The panelled field in a bed's end frame needs an upright member at its middle to join the rails above and below and to hold the inner edges of two panels. The rails are 500 mm apart, with mortises 6.5 mm wide and 20 mm deep whose round ends leave a straight length of 51 mm; the panels are 6 mm thick, centred on the same plane as the mortises, with their edges 26 mm to either side of the stile's centre line, and the rails' outer faces lie 11 mm from that plane. It carries no sleeper, only knocks on the panels in a dry room, and 6,000 are made a year.

With the panel edges 52 mm apart, a 65 mm wide stile covers each by 6.5 mm. That holds them while they float, since they are not glued. I make it of pine, 22 mm thick, so that it lies flush with the rails' outer faces, and paint it white.

Each side has a groove 6.5 mm wide and 7 mm deep, which leaves 0.5 mm behind the panel's edge and 0.5 mm of play on its thickness. The wood between the two groove bottoms is 51 mm wide, and the tenons carry on at that width.

The tenons are 6.3 mm thick, 0.2 mm less than the mortise, for glue. They are 19 mm long, so the shoulders close on the rails before the tips touch bottom. Their square corners fit within the mortise's straight length and need no rounding. Overall the stile is 538 mm long, with its long edges eased to 1.5 mm.

The model, in FreeCAD:

```python
"""Upper centre stile."""

import FreeCAD as App
import Part
from FreeCAD import Vector

MEMBER_W = 65  # posts, stiles and cross rails
FRAME_T = 22
EASE = 1.5  # radius on the edges that a hand meets
BOTTOM_Z = 54.5
MIDDLE_Z = 619.5
PANEL_T = 6
TENON_FIT = 0.2
SHEET_FIT = 0.5
GROOVE_W = PANEL_T + SHEET_FIT
GROOVE_D = 7
TENON_L, TENON_W, TENON_T = 19, MEMBER_W - 2 * GROOVE_D, GROOVE_W - TENON_FIT
BOTH = (-1, 1)
UPPER_FIELD = MIDDLE_Z - BOTTOM_Z - MEMBER_W
field = UPPER_FIELD


def centred_box(x, y, z, centre=Vector(0, 0, 0)):
    return Part.makeBox(x, y, z, centre - Vector(x, y, z) / 2)


grooves = [
    centred_box(GROOVE_W, GROOVE_D, field, Vector(0, s * (MEMBER_W - GROOVE_D) / 2, 0))
    for s in BOTH
]

stile = centred_box(FRAME_T, MEMBER_W, field)
long_edges = [e for e in stile.Edges if abs(e.tangentAt(e.FirstParameter).z) > 0.99]
stile = stile.makeFillet(EASE, long_edges)
stile = stile.fuse(centred_box(TENON_T, TENON_W, field + 2 * TENON_L))  # tenons
stile = stile.cut(grooves).removeSplitter()

result = stile
Part.show(result)
```
